A drive housing is needed for the front of a mill's lower guide. It holds a stepper motor in line with an M6 feed screw and passes the screw's thrust, 900 N in a stall, into the guide's end. Datum is the screw's axis, 50 mm above the bench, and the motor's flange: 56.4 mm square, holes on a 47.14 mm square, pilot 38.1 mm, standing on 5 mm spacers. A coupling 16 mm across lies from 10 to 30 mm, its set screws at 13 and 27.5 mm. Two 14 mm thrust bearings, 5 mm wide, start at 38 and 47 mm; the screw's collar ends at 54.5 mm. An M6 locknut lies from 31 to 38 mm, and a bronze bush 6 x 9 x 4 mm, pressed in between the bearings, guides the screw. The guide starts at 49.2 mm behind a plastic plate 4 mm thick, which must not be squeezed. It has a seat 20 mm wide, its floor 9.4 mm below the axis, and M4 threads at ±19.5 mm, 4.5 mm below the axis. A slide above the guide comes to 12 mm from its end. An M5 x 0.5 switch looks at that slide from 32 mm left, 6.5 mm above the axis. 2,000 a year.

The slide sets the layout. The bearing nose stands higher than the guide, so it may reach less than 12 mm over it. I make the body 40 mm thick and house the coupling inside, so the nose enters the guide by only 5.8 mm, enough to locate it.

The block is milled from 6061, with the motor's seat and the bearing cups on one axis. A 4 mm web between the bearing cups takes the thrust in both directions: 900 / (π x 14.2 x 4) = 5 MPa in shear.

Two long M4 screws pull the block onto the guide through metal spacers, which sit 0.8 mm deep in its rear face. That leaves a gap of 4.2 mm for the 4 mm plate, so no clamp force goes through plastic. The screw heads are sunk under the motor.

At 80 mm wide, the block has 5.5 mm of metal outside the switch, which stands clear of the motor's side. Its lower edge is 10 mm above the bench. Key holes from the left reach both coupling screws. They pass the left M4 screw's hole with 0.25 mm of metal between, which may break through and does no harm. But the front one also runs under the edge of that screw's head. So both counterbores end 8.5 mm from the flange, which leaves 2.5 mm of metal under the head; 2 mm deeper, they would leave only 0.5 mm. M4 x 50 screws enter the guide by 9.3 mm, and their heads stop 4.5 mm from the flange, clear of the motor's pilot.

The model, in build123d:

```python
"""Y block. Its origin is on the screw's axis, at the motor's flange; z runs toward the guide, x to the right and y down."""

from math import radians, tan
from build123d import *

PITCH = {2: 0.4, 2.5: 0.45, 3: 0.5, 4: 0.7, 5: 0.8, 6: 1.0}  # ISO metric coarse
CLEAR = {2: 2.4, 3: 3.4, 4: 4.5, 5: 5.5}  # ISO 273 medium
LEAD_IN = 0.3
DRILL_POINT = 118
RUN_OUT = 3  # pitches drilled past a blind thread
MOTOR_HOLES = 47.14
SPACER_L = 5
MOTOR_THREAD = 12
PILOT_SEAT_D, PILOT_RING_D, PILOT_RING_GAP = 38.15, 43, 0.2  # a ring on the block centres the motor across the spacers
ROOM_W, ROOM_L, KEY_HOLE_D = 17, 23, 4
COUPLING_L = 20
COUPLING_AT = 10
COUPLING_SCREWS = (COUPLING_AT + 3, COUPLING_AT + COUPLING_L - 2.5)
THRUST_D = 14
THRUST_W = 5
THRUST_PLAY = 0.2
THRUST_AT = 38
THRUST_WEB = 4
SLEEVE_D = 9
WEB_AT = THRUST_AT + THRUST_W
COLLAR_AT = WEB_AT + THRUST_WEB + THRUST_W
COLLAR_L = 2.5
NOSE_W = 20
NOSE_R = 3
NOSE_WALL = 0.9
NOSE_PLAY = 0.1
NOSE_END = COLLAR_AT + COLLAR_L + 0.5
BLOCK_T, Y_BLOCK_T = 20, 40
Y_BLOCK_W = 80
Y_BLOCK_R = 4
Y_BLOCK_SCREWS = [(-19.5, 4.5), (19.5, 4.5)]
Y_BLOCK_SEAT = 8.5  # leaves 2.5 of metal between the left screw's head and the front key hole
SPACER_SEAT_D, SPACER_SUNK = 9.1, 0.8  # the Y block bears on the guide through two spacers, clear of the end plate
CAP_HEAD_ROOM = {4: 8, 5: 9.5}  # counterbores
SWITCH_D = 5
SWITCH_THREAD = 8
SWITCH_AT = {"X": (32, 8), "Y": (-32, -6.5), "Z": (-32, 14.5)}
BLOCK_FACE = {"X": SPACER_L + BLOCK_T, "Y": SPACER_L + Y_BLOCK_T, "Z": SPACER_L + BLOCK_T}
MOTOR_SCREWS = [(x * MOTOR_HOLES / 2, y * MOTOR_HOLES / 2) for x in (-1, 1) for y in (-1, 1)]
DOWN = (0, 0, -1)
LEFT = (-1, 0, 0)
ON_BASE = (Align.CENTER, Align.CENTER, Align.MIN)


def facing(normal, points):
    """Places on a face that looks along normal."""
    return [Location(Plane(point, z_dir=normal)) for point in points]


def turned(points):
    """The body that a half section (radius, height) sweeps about z."""
    return Solid.revolve(Face(Wire.make_polygon([(r, 0, z) for r, z in points])), 360, Axis.Z)


def drum(d, z0, z1, mode=Mode.ADD):
    """A cylinder about z."""
    with Locations((0, 0, min(z0, z1))):
        Cylinder(d / 2, abs(z1 - z0), align=ON_BASE, mode=mode)


def hole(d, depth, mouth=0, flat=False):
    """A drilled hole at each place, with a chamfer or countersink of that size at its mouth."""
    point = 0 if flat else d / 2 / tan(radians(DRILL_POINT / 2))
    rim = [(d / 2 + mouth, 0), (d / 2, -mouth)] if mouth else [(d / 2, 0)]
    add(turned([(0, 0), *rim, (d / 2, -depth), (0, -depth - point)]), mode=Mode.SUBTRACT)


def tapped(m, depth):
    """A blind thread at each place."""
    hole(m - PITCH[m], depth + RUN_OUT * PITCH[m])
    hole(m, depth, flat=True)


def coupling_room():
    """The room for the coupling and the locknut, inside the body; it reaches 14.5 above the axis and 8.5 below it"""
    with BuildSketch() as room:
        with Locations((0, (ROOM_W - ROOM_L) / 2)):
            SlotOverall(ROOM_L, ROOM_W, rotation=90)
    return room.sketch


def drive_seats(axis):
    """The nose, the motor's seat, the coupling's room, the web between the thrust bearings' cups, and the reference switch's thread"""
    add_nose(axis)
    drum(PILOT_RING_D, PILOT_RING_GAP, SPACER_L)
    with Locations(*facing(DOWN, [(0, 0, PILOT_RING_GAP)])):
        hole(PILOT_SEAT_D, SPACER_L - PILOT_RING_GAP, LEAD_IN, flat=True)
    with Locations(*facing(DOWN, [(x, y, SPACER_L) for x, y in MOTOR_SCREWS])):
        tapped(4, MOTOR_THREAD)
    extrude(coupling_room(), THRUST_AT, mode=Mode.SUBTRACT)
    drum(THRUST_D + THRUST_PLAY, THRUST_AT, WEB_AT, Mode.SUBTRACT)
    with Locations((0, 0, NOSE_END)):
        hole(THRUST_D + THRUST_PLAY, NOSE_END - WEB_AT - THRUST_WEB, LEAD_IN, flat=True)
        hole(SLEEVE_D, NOSE_END - WEB_AT, flat=True)
    with Locations((*SWITCH_AT[axis], BLOCK_FACE[axis])):
        hole(SWITCH_D, BLOCK_FACE[axis], flat=True)
    with Locations(*facing(DOWN, [(*SWITCH_AT[axis], SPACER_L)])):
        hole(CLEAR[5], BLOCK_FACE[axis] - SPACER_L - SWITCH_THREAD)


def nose(play=0):
    """The bearing housing that reaches into the guide's seat"""
    with BuildSketch() as sketch:
        with Locations((0, NOSE_WALL / 2)):
            RectangleRounded(NOSE_W - NOSE_PLAY + 2 * play, ROOM_W + NOSE_WALL + 2 * play, NOSE_R + play)
    return sketch.sketch


def add_nose(axis):
    with BuildPart(mode=Mode.PRIVATE) as boss:
        extrude(Pos(0, 0, BLOCK_FACE[axis]) * nose(), NOSE_END - BLOCK_FACE[axis])
        chamfer(boss.edges().group_by(Axis.Z)[-1], LEAD_IN)
    add(boss.part)


face = BLOCK_FACE["Y"]
with BuildPart() as block:
    with BuildSketch(Plane.XY.offset(SPACER_L)):
        RectangleRounded(Y_BLOCK_W, Y_BLOCK_W, Y_BLOCK_R)
    extrude(amount=Y_BLOCK_T)
    with Locations(*[(x, y, face) for x, y in Y_BLOCK_SCREWS]):
        hole(SPACER_SEAT_D, SPACER_SUNK, flat=True)
    drive_seats("Y")
    with Locations(*facing(DOWN, [(x, y, 0) for x, y in Y_BLOCK_SCREWS])):
        hole(CAP_HEAD_ROOM[4], Y_BLOCK_SEAT, flat=True)
        hole(CLEAR[4], face)
    with Locations(*facing(LEFT, [(-Y_BLOCK_W / 2, 0, along) for along in COUPLING_SCREWS])):  # for the coupling's key
        hole(KEY_HOLE_D, Y_BLOCK_W / 2)

result = block.part
```
